Each motor of our drone stands on a box built round the end of a 20 mm square arm. You have the box's side plate, which is also the landing foot. Two per motor, 32,000 a year.

Datum: motor axis at ground level, x along the arm, z up.
- The arm's side face, against which the plate lies, spans z 10–30 and ends at x = 50.5.
- Tabs 11 mm long and 3.5 mm thick come through the plate at x = ±41.5, centred on z = 8.25 and 31.75. They stand 3.5 mm out from the arm.
- M3 cross bolts at x = ±41.5, z = 20.
- A 46 mm disc lies at z 30–33.5, with the 50 mm motor above it.

A hard landing brings 133 N on one mount, possibly all on one plate. Motor thrust is 60 N. Grass, tarmac, dust. Mass out here slows the craft's response, so keep it low.

The plate has to take tabs closely and stand on tarmac, so it is 3.5 mm 6061-T6, milled and anodised. At that thickness the tabs end flush with its outer face.

The outline is 101 x 38.5 mm, with ears at both ends. The lower ears are the feet, each flat for 13 mm. Even on one foot, 133 N gives only 133 / (13 x 3.5) = 2.9 MPa. Between the ears the top edge drops to z = 23, which clears the disc and the motor. The bottom edge rises to z = 6.

Tab holes have 0.3 mm of play, and 1.1 mm reliefs in their corners, since a round cutter leaves no sharp ones. Cross bolts pass 3.3 mm holes.

The inner face is pocketed to a 0.8 mm skin between x = -34.5 and 34.5, with a 1 mm rim. Feet, ears and bolt areas stay solid. Two slots, 20 x 4 mm, go right through. The weak direction is sideways: a foot struck from the side bends.

The part in CadQuery (millimetres):

```python
"""Mount cheek. Lies with its pocketed inner face on z = 0: x runs along the arm, y is the craft's z. Its lower ears are the feet."""

import cadquery as cq

PLATE = 3.5
TUBE = 20
Z_MID = 20  # the arms' centre line
Z_CEILING = Z_MID + TUBE / 2
Z_TOP = Z_CEILING + PLATE
M3_CLEAR = 3.3
RELIEF_R = 1.1  # the router's corner reliefs at tabs and mortises
TAB_PLAY = 0.3
MOUNT_SKIN = 0.8
POCKET_R = 1.6
WINDOW_RIM = 1
MOUNT_END = 50.5
CROSS_BOLT = 41.5
TAB = 11
CHEEK_H = 38.5
CHEEK = [(26.5, 6), (31, 0), (46, 0), (MOUNT_END, 6), (MOUNT_END, CHEEK_H - 5.5), (46, CHEEK_H), (31, CHEEK_H), (21, 23)]
CHEEK_SLOT = (15.5, 14.5, 20, 4)  # along, height, length, width
CHEEK_POCKET_X = 34.5  # its ears and feet are solid


def both(points):
    return [(s * x, y) for x, y in points for s in (1, -1)]


def four(points):
    return [(sx * x, sy * y) for x, y in points for sx in (1, -1) for sy in (1, -1)]


def symmetric(half):
    """The whole outline from its +x half."""
    return [*half, *((-x, y) for x, y in reversed(half))]


along, height, length, width = CHEEK_SLOT
mortises = [(x, Z_MID + y) for x, y in four([(CROSS_BOLT, (TUBE + PLATE) / 2)])]
corners = four([((TAB + TAB_PLAY) / 2 - RELIEF_R, (PLATE + TAB_PLAY) / 2)])
reliefs = [(x + dx, y + dy) for x, y in mortises for dx, dy in corners]

cheek = (
    cq.Workplane("XY")
    .polyline(symmetric(CHEEK))
    .close()
    .extrude(PLATE)
    .edges("|Z")
    .fillet(2)
    .faces(">Z")
    .workplane(origin=(0, 0, PLATE))
    .pushPoints(both([(along, height)]))
    .slot2D(length, width)
    .cutThruAll()
    .pushPoints(mortises)
    .rect(TAB + TAB_PLAY, PLATE + TAB_PLAY)
    .cutThruAll()
    .pushPoints(reliefs)
    .circle(RELIEF_R)
    .cutThruAll()
    .pushPoints(both([(CROSS_BOLT, Z_MID)]))
    .hole(M3_CLEAR)
)

# The pocket keeps a rim below the dip between the upper ears and around the slots
depth = PLATE - MOUNT_SKIN
dip = cq.Workplane("XY").polyline(symmetric(CHEEK[-2:])).close().offset2D(WINDOW_RIM).extrude(depth)
slot_rims = (
    cq.Workplane("XY")
    .pushPoints(both([(along, height)]))
    .slot2D(length + 2 * WINDOW_RIM, width + 2 * WINDOW_RIM)
    .extrude(depth)
)
pocket = (
    cq.Workplane("XY", origin=(0, CHEEK[0][1] + WINDOW_RIM, 0))
    .box(2 * CHEEK_POCKET_X, Z_TOP - CHEEK[0][1] - 2 * WINDOW_RIM, depth, centered=(True, False, False))
    .cut(dip)
    .edges("|Z")
    .filter(lambda e: abs(e.Center().x) > CHEEK[0][0])
    .fillet(POCKET_R)
    .cut(slot_rims)
)

result = cheek.cut(pocket)
```
